Dust and drips must stay out of a steel switchgear cabinet. Its door carries a foam strip, and something has to stand round the opening and press into it. Two equal parts make up the full ring.

- The opening is 356 mm wide and 550 high, in a flat 2 mm front frame.
- The shut door's inner face is 21 mm in front of the frame.
- The foam on the door is 12 mm wide and 7 mm thick. Its inner edge is 353 × 547 mm. It seals when pressed to about 5 mm.
- The door's rim reaches back round the outside, 394 mm apart inside.
- An equipment panel 350 mm wide has to pass through the opening.
- Indoors, painted with the cabinet. Four parts a year.

Pressing 7 mm of foam to 5 leaves 21 − 5 = 16 mm between frame and foam. That is the lip's height.

I cut a 16 mm wide strip of 2 mm DC01 by laser and fold it twice into a U, 360 mm wide and 277 mm deep outside. Two of them, face to face, make a ring that is 356 × 550 mm inside. It is flush with the opening, so it takes nothing from the panel's way in. A ring folded from one strip would close round the press brake's tool, but a U comes off freely.

The 2 mm edge meets the foam just outside the foam's inner edge. It stands 17 mm inside the door's rim. The folds have a 2 mm inner radius. Both halves are welded to the frame before painting. Where their ends meet, halfway up each side, a slit would let dust past the foam, so I weld those two joints shut as well and file them flush where the foam lands. Wherever the weld to the frame is not continuous, paintable sealant fills the corner.

The part in CadQuery (millimetres):

```python
"""Cabinet lip. The upper or the lower half."""

import cadquery as cq

CABINET_T = 2
OPENING_W, OPENING_H, CABINET_LIP = 356, 550, 16  # a lip stands round the opening, inside the door's rim

x, y = OPENING_W / 2 + CABINET_T, OPENING_H / 2 + CABINET_T

opening = (
    cq.Workplane("XY")
    .box(OPENING_W, OPENING_H / 2, CABINET_LIP, centered=(True, False, False))
    .edges("|Z and >Y")
    .fillet(CABINET_T)
)
lip = (
    cq.Workplane("XY")
    .box(2 * x, y, CABINET_LIP, centered=(True, False, False))
    .edges("|Z and >Y")
    .fillet(2 * CABINET_T)
    .cut(opening)
)

result = lip
```
